Under a pool cleaner's head a steel ballast ring, 88.9 mm outside and 69.9 mm inside, lies between two downward ASA walls, and this part closes that chamber against chlorinated water for good and carries a soft foot pad. Heights are from the pool floor: the ballast ends at 12.8 mm, the inner wall is 68.8 mm outside and reaches down to 6 mm, and the outer wall is 94.2 mm outside and ends at 11.6 mm. The pad is pushed on from below; its 99.8 mm bore surrounds the part up to 15 mm, and above that its lip closes in to 94 mm and must stay hooked under a 60 N pull, yet come off by hand for replacement. The yearly need is 30,000.

Both neighbouring walls are ASA, so an ASA ring can be solvent-cemented to them and becomes one piece with them. It laps the inner wall for 4.4 mm and the outer for 2.8 mm, all round, and those two laps seal the steel in. The inner lap alone has about π × 69 × 4.4 = 950 mm², so 60 N is only 0.06 MPa.

The outside is 99.4 mm across and stands 2.7 mm proud of the pad's lip. Its upper edge is square, to hold; the lower edge has a 30 degree lead-in, so that the lip can be worked over it. The floor is 2.5 mm thick and stays clear of the ballast. Every face draws up or down, so a plain two-plate mould makes it, parted where the lead-in ends.

The part in CadQuery (millimetres):

```python
"""Foot rim. Laps the inner wall (the throat) and the outer wall (the neck) all round, which seals the weight in, and carries the foot pad."""

import math
import cadquery as cq

WALL = 2.5
CEMENT = 0.1  # bond line
THROAT_D = 64
TREAD_H = 6
SOLE_T = 3
NECK_R = 47.2
RIM_R = 49.7
RIM_TOP = 15
RIM_LEAD = 30  # lead-in of rim and lip, degrees
SOLE_TOP = TREAD_H + SOLE_T


def tan(degrees):
    return math.tan(math.radians(degrees))


RIM_FLOOR = SOLE_TOP + WALL
THROAT_R = THROAT_D / 2 + WALL - 0.1  # outside of the throat at the rim's floor
RIM_CATCH = RIM_R - NECK_R
RIM_LEAD_TOP = SOLE_TOP + RIM_CATCH / 2 / tan(RIM_LEAD)

bore = THROAT_R + CEMENT
section = (
    cq.Sketch()
    .polygon([
        (bore - 0.1, TREAD_H),
        (bore + 1.8, TREAD_H),
        (bore + WALL, SOLE_TOP),
        (RIM_R - RIM_CATCH / 2, SOLE_TOP),
        (RIM_R, RIM_LEAD_TOP),
        (RIM_R - 0.1, RIM_TOP),
        (NECK_R + 0.4, RIM_TOP),
        (NECK_R, RIM_TOP - 0.6),
        (NECK_R - 0.05, RIM_FLOOR),
        (bore + 0.4, RIM_FLOOR),
        (bore, RIM_FLOOR - 0.6),
        (bore - 0.1, TREAD_H),
    ])
    .vertices(cq.selectors.NearestToPointSelector((bore + WALL, SOLE_TOP, 0)))
    .fillet(1)
    .reset()
)
rim = cq.Workplane("XZ").placeSketch(section).revolve(360, (0, 0, 0), (0, 1, 0))

result = rim
```
